Two plates carry the hand grip of a paddock stand; this is the plate. Take the wheel axle as datum, with distances back from it and heights from the centre line of the frame tube.

The grip is a 20 mm tube, 636 mm back and 48 mm up. The plate's outer face is flush with the grip's end, 90 mm from the stand's middle. Below it is the rear corner of the frame, an aluminium box with its top at 20 mm. The box's rear wall slants in plan: it is 558.6 mm back where it is 86 mm from the middle, and comes forward 1.7 mm for every millimetre further out. Within 79.4 mm of the middle it runs straight across, 570 mm back.

Fingers in work gloves must fit between grip and frame. A hard push puts 458 N on each plate, overload included. The stand lives outdoors. Quantity: 4,000 a year.

The plate has to reach back and up from the frame corner, so I notch it over the tube. Its front foot lies on the top from 521 to 558.6 mm back, and its heel runs down the rear wall to 7 mm below the centre line. The load then goes into two faces.

I use 4 mm 5052-H32, laser cut and welded to the frame. The inner face touches the slanting wall. At the outer face the gap has grown to 4 × 1.7 = 7 mm, which the weld must fill; I accept that to keep a flat part with square edges.

The rear end is a 16 mm radius round a 20.3 mm hole, which leaves 0.3 mm of play for the grip. The grip is some 60 mm clear of the frame, enough for gloved fingers.

Three windows are cut in the same pass. The strips above and below them carry the bending at roughly 30 MPa.

The model, in CadQuery:

```python
"""Handle plate."""

from math import acos, atan2, cos, hypot, radians, sin, tan
import cadquery as cq

TRACK = 436
TUBE = 40
KNEE_Y = 290
KNEE_ANGLE = 30
CROSS_Y, CROSS_W = 490, TUBE / sin(radians(KNEE_ANGLE))  # the box's straight middle part, as wide as the slanting part's cut end is long
MITRE_X = TRACK / 2 - (CROSS_Y + CROSS_W / 2 - KNEE_Y) * tan(radians(KNEE_ANGLE))
GRIP_AT = (636, 48)
GRIP_D = 20
GRIP_L = 180
PLATE_T, PLATE_END_R, PLATE_HOLE = 4, 16, GRIP_D + 0.3
PLATE_NOSE, PLATE_HEEL = (521, 34), -7
PLATE_NOTCH = CROSS_Y + CROSS_W - (GRIP_L / 2 - PLATE_T - MITRE_X) / tan(radians(KNEE_ANGLE))
PLATE_WINDOWS = [[(589, 44, 3), (598, 48, 3), (621, 33, 2.5), (603, 24.5, 2.5)],
                 [(568, 36, 3), (577, 40.5, 3), (601, 22, 2.5), (584, 13.5, 2.5)],
                 [(563, 33, 2), (578, 10.5, 2.5), (563, 2.5, 2.5)]]


def round_corners(body, corners):
    """Fillet the upright edges at (x, y, corner radius)."""
    for x, y, radius in corners:
        corner = cq.selectors.NearestToPointSelector((x, y, PLATE_T / 2))
        body = body.edges("|Z").edges(corner).fillet(radius)
    return body


def rounded(corners):
    """A polygon from (x, y, corner radius), as thick as the plate."""
    body = cq.Workplane("XY").polyline([c[:2] for c in corners]).close().extrude(PLATE_T)
    return round_corners(body, corners)


def tangent(point, centre, radius, side):
    """Where a line from the point touches the circle; side 1 lies anticlockwise of the point."""
    dx, dy = point[0] - centre[0], point[1] - centre[1]
    angle = atan2(dy, dx) + side * acos(radius / hypot(dx, dy))
    return centre[0] + radius * cos(angle), centre[1] + radius * sin(angle)


heel = (PLATE_NOTCH, PLATE_HEEL)
top, bottom = tangent(PLATE_NOSE, GRIP_AT, PLATE_END_R, -1), tangent(heel, GRIP_AT, PLATE_END_R, 1)
plate = (
    cq.Workplane("XY")
    .moveTo(*top)
    .lineTo(*PLATE_NOSE)
    .lineTo(PLATE_NOSE[0], TUBE / 2)
    .lineTo(PLATE_NOTCH, TUBE / 2)
    .lineTo(*heel)
    .lineTo(*bottom)
    .threePointArc((GRIP_AT[0] + PLATE_END_R, GRIP_AT[1]), top)
    .close()
    .moveTo(*GRIP_AT)
    .circle(PLATE_HOLE / 2)
    .extrude(PLATE_T)
)
plate = round_corners(plate, [(*PLATE_NOSE, 4), (*heel, 1)])
for window in PLATE_WINDOWS:
    plate = plate.cut(rounded(window))

result = plate
```
